A flail that beats ice off overhead lines swings on this pin, in a fork that spins at 1,200 rpm. Taking the fork's front face as datum, the fork is 18 mm deep with 8 mm bores through both prongs, each 4.8 mm thick with a slot of 8.4 mm between them, and the flail's bush, 8 mm in bore and 8 long, sits in the middle of it. The flail pulls with about 110 N, and a blow on bare wire is estimated at 3.3 kN at its tip. The flail wears and is changed in the field, so the pin must come out with simple tools, yet never by itself; it lives in rain and frost, and 100 are needed a year.

Rust would seize the bush, and the loads are modest, so stainless 303 from the bar is enough. Even if the whole 3.3 kN came back onto the pin, its two shear faces of 49.8 mm² would see 33 MPa, and bending between prong and bush would give 1,650 N × 4.6 mm / 49.5 mm³ = 153 MPa, under a yield of about 200.

The shank is 7.96 mm across, which slides into fork and bush by hand. A head 13 mm across and 2.5 thick stops it at the front. Behind the fork the pin goes on for 3 mm and has a groove of 6 mm diameter, 0.8 wide, for a DIN 6799 clip. The groove starts 0.1 mm behind the fork's face, so the pin has hardly any end play to hammer in.

To change the flail, the clip is pushed off sideways and the pin is drawn out to the front. Everything is turned from one bar, with no cross hole to drill.

CAD program (FreeCAD, mm):

```python
"""Hinge pin. z runs along it toward the front; the fork's front face is at z = 219 and its back face at z = 201."""

import FreeCAD as App
import Part
from FreeCAD import Vector

LEAD = 0.4  # lead-in of seats and shaft ends
ARM_BACK = 201
ARM_FRONT = 219
HINGE_D = 8

r = (HINGE_D - 0.04) / 2
head_r = 13 / 2
start = ARM_BACK - 3
end = ARM_FRONT + 2.5

points = [
    (0, start),
    (r - LEAD, start),
    (r, start + LEAD),
    (r, ARM_FRONT),
    (head_r - 0.3, ARM_FRONT),
    (head_r, ARM_FRONT + 0.3),
    (head_r, end - LEAD),
    (head_r - LEAD, end),
    (0, end),
    (0, start),
]
profile = Part.Face(Part.makePolygon([Vector(x, 0, z) for x, z in points]))
pin = profile.revolve(Vector(0, 0, 0), Vector(0, 0, 1), 360)

# DIN 6799 groove
groove_base = Vector(0, 0, ARM_BACK - 0.9)
groove = Part.makeCylinder(5, 0.8, groove_base).cut(Part.makeCylinder(3, 0.8, groove_base))
pin = pin.cut(groove)

result = pin
Part.show(result)
```
